The rear of a tall flat-packed cabinet is closed by two like panels that meet on its centreline, and together they must hold the body square. No packed piece may be wider than 550 mm. Take the centreline and the panel's mid-height as datum. The side's rebate ends 430 mm out; its M4 screws are 421 mm out, at 0 and ±600 mm. Top and base have M4 screws 60 and 380 mm out, at +875 and −875 mm, and their rear flanges fill the space just inside the panel beyond ±860 mm. Wall screws of 6 mm pass from inside, 37 mm out at +875 mm. Their heads go through the panels and bear on a steel bracket behind them, which the top's screws 60 mm out clamp to the panels. The rebate is 6 mm deep. The cabinet is used indoors, and 40,000 panels are needed a year.

Two identical halves, one turned end for end, need only one program on the punch and brake. Each is 0.6 mm DC01 steel, 429 mm wide and 1,790 mm high, powder coated.

The inner edge folds forward into a 14 mm flange where the halves are screwed together. The flange is 1,710 mm long, so it stops 5 mm short of the flanges on top and base.

Because either end may be uppermost, the screw rows and the 15 mm access hole for a wall screw appear at both ends. The holes round the edge are 5.5 mm for M4, which gives 0.75 mm each way to square the body before tightening. Along the seam, holes at +720 and −240 mm are 5.5 mm, and those at −720 and +240 mm are 4.5 mm. When one half is turned over, every narrow hole, with its nut, meets a wide one.

The model, in FreeCAD:

```python
"""Back. The other half is this one turned end for end, so each nut of the seam meets a wide hole."""

import FreeCAD as App
import Part
from FreeCAD import Vector

WIDTH = 900
POST = 20
THIN = 0.6
STRIP = 1.2
RELIEF = 2
INNER = WIDTH / 2 - POST
M4_CLEAR = 4.5
M4_WIDE = 5.5
BACK_H = 1790
BACK_FLANGE = 14
SEAM_L = 1710
BACK_ROW, BACK_SCREW_Y = 875, (60, 380)
POST_SCREW_Y, POST_SCREW_Z = INNER - 9, (-600, 0, 600)
SEAM_SCREW_Z, SEAM_SCREW_X = (720, -240), 7.5
ANCHOR_Y = 37
ANCHOR_ACCESS = 15

X, Y, Z = Vector(1, 0, 0), Vector(0, 1, 0), Vector(0, 0, 1)


def holes(axis, places, d=M4_CLEAR):
    """Holes through the sheet at each place."""
    return [Part.makeCylinder(d / 2, 4 * STRIP, p - axis * (2 * STRIP), axis) for p in places]


bottom = -BACK_H / 2
bend = Vector(THIN, 2 * THIN, bottom)
flange = Part.makePolygon([
    Vector(THIN, 0, bottom),
    Vector(BACK_FLANGE - THIN, 0, bottom),
    Vector(BACK_FLANGE - THIN, THIN, bottom),
    Vector(THIN, THIN, bottom),
])
sheet = Part.makePolygon([
    Vector(0, 2 * THIN, bottom),
    Vector(0, INNER - 1, bottom),
    Vector(-THIN, INNER - 1, bottom),
    Vector(-THIN, 2 * THIN, bottom),
])
inside = Part.makeCircle(THIN, bend, Z, 180, 270)
outside = Part.makeCircle(2 * THIN, bend, Z, 180, 270)
profile = Part.Wire(flange.Edges + [inside] + sheet.Edges + [outside])
back = Part.Face(profile).extrude(Vector(0, 0, BACK_H))

relief_h = BACK_H - SEAM_L
for z in (-BACK_H / 2, BACK_H / 2):
    back = back.cut(
        Part.makeBox(2 * BACK_FLANGE, 2 * RELIEF, relief_h, Vector(-BACK_FLANGE, -RELIEF, z - relief_h / 2))
    )

back = back.cut(
    holes(X, [Vector(0, y, z) for y in BACK_SCREW_Y for z in (-BACK_ROW, BACK_ROW)], M4_WIDE)
    + holes(X, [Vector(0, ANCHOR_Y, z) for z in (-BACK_ROW, BACK_ROW)], ANCHOR_ACCESS)
    + holes(X, [Vector(0, POST_SCREW_Y, z) for z in POST_SCREW_Z], M4_WIDE)
    + holes(Y, [Vector(SEAM_SCREW_X, 0, z) for z in SEAM_SCREW_Z], M4_WIDE)
    + holes(Y, [Vector(SEAM_SCREW_X, 0, -z) for z in SEAM_SCREW_Z])
)

result = back
Part.show(result)
```
